- Job: stiffen the corner where a tricycle's boom meets its head tube.
- Boom: 45 mm square steel tube with 2 mm walls. Its flat top is the datum.
- Head tube: 40 mm steel tube in the boom's middle plane, leaning back 11 degrees from square, so the corner behind it measures 79 degrees.
- Room: 76 mm up the back of the head tube and 130 mm along the boom.
- Loads: a pothole pushes the front wheel up with 1,500 N, 200 mm ahead of the corner, and closes the angle. Braking pulls back with 300 N at the road, 585 mm below, and opens it. Both repeat for the life of the trike.
- Ridden in rain.
- 1,500 a year.

The two loads bend the corner by about 300 Nm one way and 176 Nm the other, so the part has to work in push and pull. A flat plate in the middle plane does both.

It is laser-cut from 5 mm S355, which welds to both tubes, and is coated with the frame. Its corner is cut to the 79 degrees between them. It runs 44 mm up the head tube but 88 mm along the boom, because the boom's top is only a 2 mm wall and the load needs spreading there.

The free edge is hollowed to a 95 mm radius. The plate therefore thins toward both ends and its stiffness fades out, instead of stopping at a hard point on the thin wall. Each tip is left 4 mm wide so that the weld can run round it without burning it away.

CAD program (OpenSCAD, mm):

```openscad
// Gusset.

$fn = 360;

HEAD_TILT = 11;
GUSSET_L = 88;
GUSSET_H = 44;
GUSSET_T = 5;
EDGE = 4;      // width left at both ends of the arc
ARC_R = 95;

function polar(r, angle) = r * [cos(angle), sin(angle)];

// Clockwise arc of radius r from p to q, both below and right of its centre
function radius_arc(p, q, r) =
    let (
        chord = norm(q - p),
        d = (q - p) / chord,
        c = (p + q) / 2 + [d.y, -d.x] * sqrt(r * r - chord * chord / 4),
        a0 = atan2(p.y - c.y, p.x - c.x),
        a1 = atan2(q.y - c.y, q.x - c.x),
        n = ceil($fn * abs(a1 - a0) / 360)
    )
    [for (i = [0 : n]) c + polar(r, a0 + (a1 - a0) * i / n)];

up = polar(1, 90 + HEAD_TILT);
tip = up * GUSSET_H;

module gusset() {
    linear_extrude(height = GUSSET_T, center = true)
        polygon(concat(
            [[-GUSSET_L, 0], [0, 0], tip],
            radius_arc([tip.x - EDGE, tip.y], [-GUSSET_L, EDGE], ARC_R)
        ));
}

gusset();
```
